- Door for a dressing table's left cupboard, hinged on its outer side and swinging 100 degrees.
- Datum: lower outer corner of the box's front, which is 229 wide and 363 mm high.
- Hinges: two, centred 45 and 230 mm up, with 50 mm leaves 1.5 mm thick. The pin is 3.5 mm outside the box. The door's back runs 2 mm in front of the box.
- Inner side: a fixed trim strip begins 220 mm from the datum.
- Above: the tabletop's underside is at 367 mm.
- A 15 N magnetic catch meets the back 204 mm in and 235 mm up.
- A stay's bracket, 70 × 34 mm, sits on the back, centred 67 mm in and 320 mm up.
- A knob sits on the front, 169 mm in and 170 mm up, held by a 4 × 40 mm wood screw from the back.
- Heated bedroom with seasonal humidity; one a year.

The door is in full view and lightly loaded, so 18 mm edge-glued spruce with upright grain will do. It is 217 mm wide on the box, which leaves 3 mm to the trim strip. A 4 % change in moisture moves it about 2 mm, so it does not bind. Its top edge leaves 4 mm under the tabletop.

Each hinge leaf lies in a recess 1.5 mm deep, which keeps the door's back at its 2 mm gap. I rout these first, then turn the board for the outline.

The knob's hole is 169 mm from the outer edge. The catch is 207 mm from the pin and the knob 172 mm, so opening takes 15 × 207 / 172 = 18 N.

For looks, the lower edge falls 38 mm toward the middle in a shallow bow, a small ear stands out 22 mm at the upper outer corner, and the front edges are rounded to 5 mm.

CAD program (FreeCAD, mm):

```python
"""Left door. Its origin is on the door's back, 2 mm in front of the datum; x runs inward, y up and z to the front.

The constants give places on the whole table, where x runs to the front, y to the right and z up from the floor.
"""

import math

import FreeCAD as App
import Part
from FreeCAD import Vector

BOARD = 18                                   # edge-glued spruce
BOX_FRONT = 430
BOX_IN = 276
BOX_OUT = 505
BOX_Z = 365
CASE_Z = 728
BOX_H = CASE_Z - BOX_Z
CEILING_Z = CASE_Z - BOARD
DOOR_X, DOOR_IN, DOOR_DROP, DOOR_BOW, DOOR_EDGE_R = BOX_FRONT + 2, 288, 38, 5, 5
DOOR_BOW_R, DOOR_CORNER_R = 700, (8, 12)             # outer and inner lower corner
EAR_W, EAR_H, EAR_SLOPE, EAR_R = 22, 50, 10, (12, 8)
DOOR_KNOB = (336, 535)
LEAF = 1.5
DOOR_HINGE_Z = (410, 595)
DOOR_HINGE_H = 50
DOOR_LEAF_W = 16
DOOR_AXIS = (DOOR_X - 0.25, BOX_OUT + 3.5)
CATCH_Z = 600
CATCH = (20, 14, 46)
STAY_Y = 266
STAY_T = 2
CHECK_PIVOT_Y = 438
NYLON_T = 1.6
DRILLS = {2.9: (2, 3.2), 3: (2, 3.2), 3.5: (2.4, 3.8), 4: (2.7, 4.3), 4.2: (2.8, 4.5), 5: (3.3, 5.5)}
Z = Vector(0, 0, 1)

POST_L = BOX_IN - STAY_Y - NYLON_T
CHECK_Z = CEILING_Z - POST_L - NYLON_T
MID = BOARD / 2
HINGE_HOLES = [(DOOR_AXIS[1] - BOX_OUT + MID, v) for v in (-17, 0, 17)]
HINGE_DOOR_SCREWS = [(DOOR_AXIS[0] + 0.25, -DOOR_AXIS[1] + u, z + v) for z in DOOR_HINGE_Z for u, v in HINGE_HOLES]
STRIKE_SCREWS = [(DOOR_X - LEAF, -(BOX_IN + BOARD + CATCH[1] / 2), CATCH_Z)]
KNOB_SCREWS = [(DOOR_X, -DOOR_KNOB[0], DOOR_KNOB[1])]
CHECK_SCREWS = [(DOOR_X - STAY_T, -CHECK_PIVOT_Y + u, CHECK_Z - 9) for u in (-26, 0, 26)]


def within(places):
    """Fasteners' places as the door sees them."""
    return [Vector(y + BOX_OUT, z - BOX_Z, x - DOOR_X) for x, y, z in places]


def holes(places, d, depth):
    return [Part.makeCylinder(d / 2, depth, p, Z) for p in within(places)]


def pilots(places, d, length):
    return holes(places, DRILLS[d][0], length)


def countersinks(places, d, depth):
    heads = [Part.makeCone(d, 0, d, p, Z) for p in within(places)]
    return holes(places, DRILLS[d][1], depth + 1) + heads


def outline(*corners):
    """A polygon; a third number is the radius of that corner."""
    points = [Vector(c[0], c[1], 0) for c in corners]
    ends, arcs = [], []
    for i, c in enumerate(corners):
        p = points[i]
        if len(c) < 3:
            ends.append((p, p))
            arcs.append(None)
            continue
        r = c[2]
        back = (points[i - 1] - p).normalize()
        ahead = (points[(i + 1) % len(points)] - p).normalize()
        half = back.getAngle(ahead) / 2
        reach = r / math.tan(half)
        start, end = p + back * reach, p + ahead * reach
        middle = p + (back + ahead).normalize() * (r / math.sin(half) - r)
        ends.append((start, end))
        arcs.append(Part.Arc(start, middle, end).toShape())
    edges = []
    for i, arc in enumerate(arcs):
        if arc:
            edges.append(arc)
        edges.append(Part.LineSegment(ends[i][1], ends[(i + 1) % len(ends)][0]).toShape())
    return Part.Face(Part.Wire(edges))


def hinge_pocket(z):
    w, h = 2 * (DOOR_LEAF_W + 1), DOOR_HINGE_H + 2
    box = Part.makeBox(w, h, LEAF, Vector(-w / 2, z - BOX_Z - h / 2, 0))
    upright = [e for e in box.Edges if abs(e.Vertexes[0].Z - e.Vertexes[-1].Z) > LEAF / 2]
    return box.makeFillet(3.5, upright)


width, top = BOX_OUT - DOOR_IN, BOX_H
door = outline((0, 0, DOOR_CORNER_R[0]), (width / 2, -DOOR_DROP / 2 - DOOR_BOW, DOOR_BOW_R), (width, -DOOR_DROP, DOOR_CORNER_R[1]),
               (width, top), (-EAR_W, top), (-EAR_W, top - EAR_H + EAR_SLOPE, EAR_R[0]), (0, top - EAR_H, EAR_R[1])).extrude(Z * BOARD)
rim = [e for e in door.Edges if e.CenterOfMass.z > BOARD - 0.01]
door = door.makeFillet(DOOR_EDGE_R, rim)

for z in DOOR_HINGE_Z:
    door = door.cut(hinge_pocket(z))
drills = pilots(HINGE_DOOR_SCREWS + STRIKE_SCREWS, 3, 15)
drills += pilots(CHECK_SCREWS, 3.5, 16)
drills += countersinks(KNOB_SCREWS, 4, BOARD)
for drill in drills:
    door = door.cut(drill)

result = door.removeSplitter()
Part.show(result)
```
